This upright wall runs front to back beside one bay of a shallow three-bay drawer. The bays join only at the drawer's front, so out of the cabinet their rear ends sag up to 7 mm. Once the drawer's outer corners are set in the opening, the rest must enter without being lifted by hand.

Datum: the floor's rear edge for x (forward positive) and the floor's underside for z, in mm. Sheets are 3 thick.
- Floor: z 0 to 3, slots 40 long at x 38.5 and 148.5.
- Front panel: inner face x 199, glued against this wall's end.
- Bay's back: x 0 to 3, with a finger 15 high centred z 19.25. It is fitted last, from behind.
- Cabinet: the opening is 37 high. Its back panel is at x -15 with the drawer shut, and the drawer has to stop there.

Four per drawer make 12,000 a year.

The sagging rear end has to lift itself, so the wall runs on 15 mm behind the floor as a tail. Its lower edge slopes up 8 mm, more than the 7 mm sag. The user sets the drawer's outer corners on the cabinet's bottom. Pushed in, the slope then meets the bottom's edge ahead of the floor beside it and rides the bay up. The tail's end then stops against the back panel, so no separate stop is needed.

The piece is laser-cut from 3 mm plywood, and the slope costs nothing extra in a flat outline. Its top at 35.5 mm leaves 1.5 mm in the opening. Two 40 mm tabs locate it in the floor.

The bay's back comes in from behind, so its finger runs in a notch 18 mm long, open through the tail. This splits the tail in two, and the lower prong is only 3.6 mm high at its tip. It is the weak point if the drawer is rammed home.

CAD program (CadQuery, mm):

```python
"""Base drawer divider, drawn flat.

x = 0 lies 93.5 mm ahead of the floor's rear edge; y is the brief's z, up from the floor's underside.
"""

import cadquery as cq

T = 3  # plywood
PLAY = 0.25  # of a tab in its slot, which then takes a sheet 8% over its thickness
TOP_W = 225
BACK_X = 5
INNER_X = BACK_X + T
BASE = dict(reach=TOP_W - INNER_X, height=35.5, finger=15)
SIDE_TAB, SIDE_TABS = 40, (-55, 55)  # drawer sides in their floors
TAIL_L, TAIL_RISE = 15, 8
BAY_X = TAIL_L - BASE["reach"] / 2

half, height, heel = BASE["reach"] / 2, BASE["height"], BAY_X - PLAY
result = (
    cq.Workplane("XY")
    .polyline([(-half, TAIL_RISE), (heel, 0), (heel, T), (half - T, T), (half - T, height), (-half, height)])
    .close()
    .extrude(T)
    .moveTo(-half + (TAIL_L + T) / 2, (T + height) / 2)
    .rect(TAIL_L + T + PLAY, BASE["finger"] + PLAY)
    .cutBlind(T)
    .pushPoints([(c, T / 2) for c in SIDE_TABS])
    .rect(SIDE_TAB, T)
    .extrude(T)
)
```
